Operators of a CNC rotary table check its angle by eye on the spindle's rim, which is 105 mm across and has ticks every 2 degrees that end 6 or 8.5 mm behind the spindle's face. This part is the fixed index above the rim: it lies on a flat steel face 12 mm behind the spindle's face, over two M3 threads 20 mm apart and 57.5 mm above the axis, whose screws have washers 9 mm across. It carries no load but stands in flood coolant and chips, must leave the rim free to turn, and needs a little sideways setting when the table is zeroed; 1,200 a year.

A flat plate is enough, as nothing pushes on it. It measures 35 × 10 × 1.5 mm, and its lower edge stands 53 mm above the axis, 0.5 mm clear of the 52.5 mm rim. Its front is then 10.5 mm behind the spindle's face, 2 mm beyond the end of the long ticks, so mark and ticks are read together.

The mark is the outline of a triangle, 4.3 mm wide and engraved 0.3 mm deep, with its tip 0.85 mm from the edge next to the rim. It fits between the washers, whose near edges are 5.5 mm from the middle. Being cut into the metal, it can't wash off as print could.

The 3.4 mm holes let the plate shift 0.2 mm either way on its M3 screws, which is 0.2/52.5 rad or about 0.2 degrees at the rim.

Stainless 304 needs no coating against coolant. The mark is engraved in the sheet first, and the outline and holes are then laser-cut.

CAD program (build123d, mm):

```python
"""Pointer, drawn from the middle of its lower edge, which stands 53 mm above the spindle's axis.

z rises from the back, which lies on the steel face, to the engraved front.
"""

from build123d import *

CLEAR = {3: 3.4, 4: 4.5, 5: 5.5, 6: 6.6}
POINTER_W, POINTER_H, POINTER_T, POINTER_R, POINTER_HOLES, POINTER_HOLE_R = 35, 10, 1.5, 53, 20, 57.5
POINTER_MARK = [(-2, 5.5), (2, 5.5), (0, 1)]  # the index that the ticks are read against

with BuildPart() as pointer:
    with BuildSketch() as outline:
        Rectangle(POINTER_W, POINTER_H, align=(Align.CENTER, Align.MIN))
        fillet(outline.vertices(), 1)
        with Locations((0, POINTER_HOLE_R - POINTER_R)):
            with GridLocations(POINTER_HOLES, 0, 2, 1):
                Circle(CLEAR[3] / 2, mode=Mode.SUBTRACT)
    extrude(amount=POINTER_T)
    with BuildSketch(Plane.XY.offset(POINTER_T)):  # the engraved index mark
        mark = Polygon(*POINTER_MARK[::-1], align=None, mode=Mode.PRIVATE)
        add(offset(mark, 0.15, mode=Mode.PRIVATE))
        add(offset(mark, -0.15, mode=Mode.PRIVATE), mode=Mode.SUBTRACT)
    extrude(amount=-0.3, mode=Mode.SUBTRACT)

result = pointer.part
```
